Four motor leads, each about 1.6 mm thick, leave through the side of a cast end cap. Design the piece that protects them from the metal edge and keeps dust out.

The opening is a notch in the cap's flat wall. Measured from the cap's rim it runs 7.6 mm deep. It is 9.6 wide at the rim and its sides close in by 3° each. The wall is 1.8 thick at the rim and about 2.1 at the notch's far end. The piece slides in from the rim, and a flat stator face then closes that side; the stator's outer surface is flush with the cap's.

Inside, the leads arrive side by side through a gap 13 wide that starts 3 mm from the stator. Outside, nothing may stand more than 5 mm proud. The wall can reach 100 °C. We fit 100,000 a year, by hand.

A soft piece can grip both the wall and the leads, so this is compression-moulded EPDM, which stands 100 °C. It straddles the wall like a slide. A flange 11 × 9.5 × 2 mm lies outside and two lips lie inside, 2.1 mm below it. The neck tapers with the notch. Once the stator closes the rim, the grommet cannot leave, so it needs no glue. The flange laps 1.6 mm over the stator to cover that joint.

The lips are only 0.7 mm thick, so they bend and strip out of the mould. They start 3.4 mm from the rim, which clears the gap's sill.

Four leads bunch to about 2.41 × 1.6 = 3.9 mm. One 3.6 mm hole round the bunch would squeeze them but not shut out dust. Such a hole has an area of 10.2 mm² and four round leads fill only about 8.0 mm² of it, so some 2 mm² would stay open between and around them. The web, 1.1 mm thick, therefore has four holes of 1.4 mm, one for each lead, in a square of 2.4 mm pitch centred 3.8 mm from the rim. Each grips its lead all round, with 0.2 mm of squeeze on the diameter. That means four threadings a motor, by hand. Below the web a hollow 7.2 mm wide lets the leads spread side by side.

The part in build123d (millimetres):

```python
"""Grommet. z = 0 lies on top of the motor and y = 0 on the end of the stack; flange and lips straddle the rear cap's wall."""

from math import radians, tan
from build123d import *

CORE_DRAFT = 3
STOCK = 0.4
GROMMET_W, GROMMET_L, GROMMET_T, GROMMET_R, GROMMET_LAP = 11, 9.5, 2, 2, 1.6
GROMMET_MOUTH_W, GROMMET_MOUTH_L, GROMMET_MOUTH_AT = 6.4, 5.2, 3.5
THROAT_D, THROAT_PITCH, THROAT_L, THROAT_AT = 1.4, 2.4, 1.1, 3.8  # four holes, each of which grips one lead
NOTCH_W, NOTCH_L, NECK_WALL, FAN_W = 9.6, 7.6, 0.8, 7.2
LIP_W, LIP_L, LIP_T, LIP_DROP = 12, 4.2, 0.7, 2.1

narrowing = tan(radians(CORE_DRAFT))
with BuildPart() as p:
    with BuildSketch(), Locations((0, GROMMET_L / 2 - GROMMET_LAP)):
        RectangleRounded(GROMMET_W, GROMMET_L, GROMMET_R)
    extrude(amount=GROMMET_T)
    fillet(p.edges().group_by(Axis.Z)[-1], GROMMET_T / 4)
    with BuildSketch():
        Trapezoid(NOTCH_W - 2 * STOCK * narrowing, NOTCH_L, 90 - CORE_DRAFT, align=(Align.CENTER, Align.MIN))
    extrude(amount=-LIP_DROP)
    with BuildSketch(Plane.XY.offset(-LIP_DROP)), Locations((0, NOTCH_L - LIP_L / 2)):
        Rectangle(LIP_W, LIP_L)
        Rectangle(FAN_W, LIP_L, mode=Mode.SUBTRACT)
    extrude(amount=-LIP_T)
    with BuildSketch(), Locations((0, NOTCH_L / 2)):  # room for the four leads side by side
        RectangleRounded(FAN_W, NOTCH_L - 2 * NECK_WALL, NECK_WALL)
    extrude(amount=-LIP_DROP, mode=Mode.SUBTRACT)
    with BuildSketch(Plane.XY.offset(GROMMET_T)), Locations((0, GROMMET_MOUTH_AT)):
        SlotOverall(GROMMET_MOUTH_W, GROMMET_MOUTH_L)
    extrude(amount=THROAT_L - GROMMET_T, mode=Mode.SUBTRACT)
    with Locations((0, THROAT_AT)), GridLocations(THROAT_PITCH, THROAT_PITCH, 2, 2):
        Hole(THROAT_D / 2)

result = p.part
```
